- Ties the robot's right front leg to the plate under its deck, as the outboard and front sides of a housing round the leg.
- Datum: the leg's axis, at the underside of the top plate.
- Leg: 50.8 mm square, upright.
- Top plate: reaches 160 mm inboard, 60 outboard and 140 ahead.
- Foot ring: a flat plate round the leg, 338 mm down. It reaches 34 mm outboard, 70 ahead and, along its front edge, 60 inboard.
- A separate flat plate closes the rear, 25 to 32 mm behind the axis.
- Loads: 356 N forward or rearward at soil level, 1,115 mm below the datum; 670 N upward from a wheel 111 mm outboard.
- Mud, rain and knocks.
- 20 needed a year.

The bending moment is 356 × 1.115 = 397 N m at the top plate and 277 N m at the foot ring. I let the housing's depth follow it: the front wall leans 10°, from 68 mm ahead of the axis at the foot to 128 mm at the top. Against the rear plate it then carries 2.6 to 3 kN over its whole height.

Outboard and front walls are one laser-cut piece of 6.35 mm 5052-H32 with a single bend. That alloy takes the 10 mm inside radius cold, where 6061-T6 would crack. The outboard wall lies against the leg.

The front wall widens inboard at 22°, from 83 mm at the foot to 173 mm, so that it also braces the leg against the wheel's sideways moment. Its window leaves an upright bar along the bend and a slanted bar, 36 mm wide at its ends and about 53 mm between them. The outboard wall has a three-cornered window. Both windows stop 50 mm short of the top weld.

The model, in FreeCAD:

```python
"""Right front bracket."""

import math
import FreeCAD as App
import Part
from FreeCAD import Vector

FRONT_LEG = (50.8, 50.8, 3.175)
BRACKET_T = 6.35
BRACKET_BEND = 10
HALF, HEIGHT, AHEAD, FRONT_FOOT, WEB_BAR, WINDOW = FRONT_LEG[0] / 2, 338, 68, 83, 48, (65, 70)
BRACKET_LEAN, BRACKET_SPREAD, BRACKET_REACH, BRACKET_BAR = 10, 22, 173, 36
BEND_BAR, BRACKET_HEAD = 26, 50  # from the windows to the bend, and up to the top weld


def sin(degrees):
    return math.sin(math.radians(degrees))


def cos(degrees):
    return math.cos(math.radians(degrees))


def tan(degrees):
    return math.tan(math.radians(degrees))


def outline(corners):
    """A flat face from corners (x, y) or (x, y, radius)."""
    points = [Vector(corner[0], corner[1], 0) for corner in corners]
    bends = []
    for i, corner in enumerate(corners):
        p = points[i]
        if len(corner) == 2:
            bends.append([p])
            continue
        radius = corner[2]
        back = (points[i - 1] - p).normalize()
        ahead = (points[(i + 1) % len(points)] - p).normalize()
        half_angle = back.getAngle(ahead) / 2
        setback = radius / math.tan(half_angle)
        middle = p + (back + ahead).normalize() * (radius / math.sin(half_angle) - radius)
        bends.append([p + back * setback, middle, p + ahead * setback])
    edges = []
    for i, bend in enumerate(bends):
        edges.append(Part.LineSegment(bends[i - 1][-1], bend[0]).toShape())
        if len(bend) == 3:
            edges.append(Part.Arc(*bend).toShape())
    return Part.Face(Part.Wire(edges))


def sheet(corners, window, thickness, placement):
    """A flat sheet with a window, its underside on the placement's XY plane."""
    up = Vector(0, 0, thickness)
    plate = outline(corners).extrude(up).cut(outline(window).extrude(up))
    return plate.transformed(placement.toMatrix())


def bracket_flange(height, foot, upright, edge):
    """One flange of a leg bracket, x up along the web and y inward from it: an upright bar and a slanted one, with a window between."""
    knee, top, inner = (BRACKET_REACH - foot) / tan(BRACKET_SPREAD), height - BRACKET_HEAD, BRACKET_REACH - BRACKET_BAR
    slant = foot - BRACKET_BAR / cos(BRACKET_SPREAD)
    low = WINDOW[1]
    window = [(low, upright, 5), (top, upright, 15), (top, inner, 15), (low, slant + low * tan(BRACKET_SPREAD), 5)]
    corners = [(0, edge), (height, edge), (height, BRACKET_REACH), (knee, BRACKET_REACH, 20), (0, foot)]
    return corners, window


def left_bracket():
    """The outer and front sides of a tapered channel round a leg. The origin lies on the leg's axis, under the top plate."""
    t, r, h, lean = BRACKET_T, BRACKET_BEND, HEIGHT, BRACKET_LEAN
    front_low = -AHEAD + (r + t) / cos(lean)
    start, end = (r + t) * tan(lean), h / cos(lean)

    tip, top = (front_low + BEND_BAR - rise * tan(lean) for rise in (WINDOW[0], h - BRACKET_HEAD))
    window = [(tip, WINDOW[0] - h, 4), (top, -BRACKET_HEAD, 10), (HALF - WEB_BAR, -BRACKET_HEAD, 10)]
    corners = [(front_low, -h), (HALF, -h), (HALF, 0), (front_low - h * tan(lean), 0)]
    side = App.Rotation(Vector(0, 1, 0), Vector(0, 0, 1), Vector(1, 0, 0), "ZXY")
    web = sheet(corners, window, t, App.Placement(Vector(HALF, 0, 0), side))

    along = Vector(0, -sin(lean), cos(lean))
    outward = Vector(0, -cos(lean), -sin(lean))
    low = Vector(HALF, front_low, -h)
    a, b = low + along * start, low + along * end
    across = Vector(t, 0, 0)
    section = Part.Face(Part.makePolygon([a, b, b + across, a + across, a]))
    bend = section.revolve(a - Vector(r, 0, 0), along * -1, 90)

    corners, window = bracket_flange(end - start + r * tan(lean), FRONT_FOOT, r + BEND_BAR, r)
    front = App.Rotation(along, Vector(-1, 0, 0), outward, "ZXY")
    flange = sheet(corners, window, t, App.Placement(a + outward * r, front))

    return web.fuse([bend, flange]).removeSplitter()


left = left_bracket()
result = left.mirror(Vector(0, 0, 0), Vector(1, 0, 0))
Part.show(result)
```
